- A glove closes with a flap that runs through a wire loop and back. This part fastens the loop to the back of the glove.
- The loop is an oblong ring of 3 mm stainless wire. The side to be held is straight for 64 mm between its corners.
- The wire's two ends meet, unwelded, in the middle of that side.
- The glove's back is 1.5 mm leather, nearly flat here, and can be sewn through.
- Load: the pull of one hand, which the flap doubles at the loop.
- The 64 mm flap slides over this place each time the glove is put on, so nothing may catch it.
- Needed: 200 a year.

A folded strip of the glove's own 1.5 mm leather holds the wire along a line and sews straight to the back. It is laser-cut as a plain rectangle.

The width is 54 mm. On a 64 mm straight that leaves 5 mm free at each end, so the fold stays off the loop's corners. It also covers the joint between the wire's ends, so neither end can snag the flap or spring out.

One leg lies 16 mm along the glove. The leather then turns 200 degrees round the wire at an inside radius of 1.5 mm, the wire's own. The extra 20 degrees bring the return leg down behind the wire. A gentle counter-bend lays its last 5 mm flat on the first leg, where the stitches pass through both layers and the back.

The model, in build123d:

```python
"""Loop keeper."""

from build123d import *

LEATHER = 1.5
WIRE = 3
KEEPER_W = 54
KEEPER_FOLDS = [16, (200, WIRE / 2), 6.6, (-20, 9), 5]  # round the loop's wire, and back onto itself


def walk(folds, t):
    """The frames, in X and Z, at which each flat and bend of a strip of thickness t begins and ends; the underside passes through them."""
    frames = [Location()]
    for fold in folds:
        if isinstance(fold, tuple):
            centre = fold[1] + t if fold[0] > 0 else -fold[1]
            frames.append(frames[-1] * Pos(0, 0, centre) * Rot(0, -fold[0], 0) * Pos(0, 0, -centre))
        else:
            frames.append(frames[-1] * Pos(fold, 0, 0))
    return frames


def folded(folds, t):
    """The side view of a folded strip, on the XZ plane."""
    frames = walk(folds, t)
    flat = lambda frame, z: ((p := (frame * Pos(0, 0, z)).position).X, p.Z)
    with BuildSketch(Plane.XZ) as view:
        with BuildLine():
            for fold, a, b in zip(folds, frames, frames[1:]):
                for z in (0, t):
                    if isinstance(fold, tuple):
                        ThreePointArc(flat(a, z), flat(a * walk([(fold[0] / 2, fold[1])], t)[1], z), flat(b, z))
                    else:
                        Line(flat(a, z), flat(b, z))
            for end in (frames[0], frames[-1]):
                Line(flat(end, 0), flat(end, t))
        make_face()
    return view.sketch


folds = KEEPER_FOLDS
t = LEATHER
width = KEEPER_W

with BuildPart() as piece:
    extrude(folded(folds, t), amount=width / 2, both=True)

result = piece.part
```
